- Clear cover over the colour display of a hand-held laboratory instrument, level with the housing round it.
- Datum: centre of the lit area, which is 29.6 mm wide and 41 mm high.
- Housing recess: 36.3 mm wide. Its lower edge arches from y −28.6 at the corners to −26.2 in the middle, its upper edge from 23.6 to 26.1. Its corners are rounded, with a radius of 2.65 mm at the top and 0.95 mm at the bottom.
- Recess floor: flat, 1.95 mm under the housing's face, with an opening of 31.6 × 43 mm for the display. Adhesive film 0.1 mm thick lies on the floor.
- The housing's face is curved: at x ±18 it lies 0.5 mm lower than in the middle.
- Knocks on the bench, 4 to 40 °C, frequent wiping with 70% ethanol or dilute bleach.
- Yearly need: 10,000.

The outer face has to follow a housing that falls 0.5 mm toward its sides. A piece cut from flat sheet would stand proud there, so the window is moulded, in a polished mould. It is 1.85 mm thick in the middle and 1.3 mm at the sides, with a flat back for the adhesive.

Clear polycarbonate takes knocks that would crack acrylic, and ethanol tends to craze acrylic.

The outline is 36 mm wide and keeps 0.15 mm from the recess all round. Beside the display's opening that leaves (36 − 31.6)/2 = 2.2 mm of bonded edge on each side.

A gap of 0.15 mm has no room for the stub that a gate leaves. The crown of the top edge is therefore cut back by 0.45 mm to a flat about 16 mm long. The gate sits there, with 0.6 mm to the housing.

The part in build123d (millimetres):

```python
"""Window. The origin lies 59 mm below the centre of the lit area, level with the middle of the housing's face; y points up the display, z outward. The handle is the housing."""

import math
from functools import cache
from build123d import *

SIDES = (-1, 1)
GATE_FLAT = 0.45  # sinks a gate's vestige under an edge that fits closely
HANDLE = [(-103, 10.5, -123, -110, -80.5, 0.57, 0.55), (-76, 12.5, -100.5, -83.5, -50.5, 0.58, 0.55), (-47, 14.6, -76.5, -55.5, -18.7, 0.6, 0.57),
          (-39, 15.1, -69.5, -47.5, -10.5, 0.62, 0.57), (-28, 15.6, -59, -36, -6.5, 0.7, 0.57), (-14, 16.1, -44, -21.5, -2.5, 0.88, 0.57),
          (0, 19.6, -29.5, -12, -0.3, 1, 0.7), (13, 22.9, -26.5, -8.5, 0, 1, 0.92), (30, 23.2, -26, -8.5, 0, 1, 0.92),
          (60, 23.2, -26, -8.5, 0, 1, 0.92), (81, 23.2, -26, -8.5, 0, 1, 0.92)]
TOP_U, TOP_END = 93.5, [(0.5, 0.99, 0.99), (0.76, 0.9, 0.92), (0.92, 0.62, 0.7), (1, 0.2, 0.22)]  # shares of length, width and height
WINDOW_HALF, WINDOW_U, WINDOW_SAG, WINDOW_W = 18, (30.5, 82.5), 2.4, -1.95
TAPE_T = 0.1


def quarter(half, base, tip, full, lean=0):
    """Control points of a curve from (half, base) to (0, tip); full: 0.55 is an ellipse, 1 nearly square."""
    rise = full * (tip - base)
    waist = half - math.copysign(lean * rise, half)
    return [(half, base), (waist, base + rise), (full * waist, tip), (0, tip)]


def handle_spans(inset=0):
    """The rows in threes: each three steer one stretch of a fair curve."""
    rows = []
    for before, (u, half, back, seam, face, *full), after in zip([HANDLE[0], *HANDLE], HANDLE, [*HANDLE[1:], HANDLE[-1]]):
        side, under, over = (inset * math.hypot(1, (after[i] - before[i]) / (after[0] - before[0])) for i in (1, 2, 4))
        rows.append((u, half - side, back + under, seam, face - over, *full))
    u, half, back, seam, face, *full = rows[-1]
    rows += [(u + a * (TOP_U - inset - u), b * half, seam + c * (back - seam), seam, seam + c * (face - seam), *full) for a, b, c in TOP_END]
    joints = [rows[0], *([(p + q) / 2 for p, q in zip(a, b)] for a, b in zip(rows[1:-2], rows[2:-1])), rows[-1]]
    return list(zip(joints, rows[1:-1], joints[1:]))


@cache
def handle_body(side, inset=0):
    """The handle before (1) or behind (-1) its seam; with an inset, the room inside, which reaches past the seam."""
    def section(row, s):
        u, half, back, seam, face, full_front, full_back = row
        tip, full = (face, full_front) if side > 0 else (back, full_back)
        return [(x, u, w) for x, w in quarter(s * half, seam - side * inset / 3, tip, full, 0.035)]

    spans = handle_spans(inset)
    skin = [Face.make_bezier_surface([section(row, s) for row in rows]) for rows in spans for s in SIDES]
    seam = [Face.make_bezier_surface([[section(row, s)[0] for s in SIDES] for row in rows]) for rows in spans]
    ends = [Face(Wire([*(Edge.make_bezier(*section(row, s)) for s in SIDES), Edge.make_line(*(section(row, s)[0] for s in SIDES))])) for row in (spans[0][0], spans[-1][-1])]
    return Solid(Shell(skin + seam + ends))


def window_outline(grow=0):
    (low, high), half = WINDOW_U, WINDOW_HALF
    with BuildSketch() as outline:
        with BuildLine():
            ThreePointArc((-half, low), (0, low + WINDOW_SAG), (half, low))
            Line((half, low), (half, high))
            ThreePointArc((half, high), (0, high + WINDOW_SAG), (-half, high))
            Line((-half, high), (-half, low))
        make_face()
        fillet(outline.vertices().group_by(Axis.Y)[-1], 2.5)
        fillet(outline.vertices().group_by(Axis.Y)[0], 0.8)
        if grow:
            offset(amount=grow)
    return outline.sketch


with BuildPart() as window:
    with BuildSketch(Plane.XY.offset(WINDOW_W + TAPE_T)):
        add(window_outline())
        with Locations((0, WINDOW_U[1] + WINDOW_SAG)):  # a flat for the gate on the crown of the top edge
            Rectangle(2 * WINDOW_HALF, 2 * GATE_FLAT, mode=Mode.SUBTRACT)
    extrude(amount=3)
    add(handle_body(1), mode=Mode.INTERSECT)

result = window.part
```
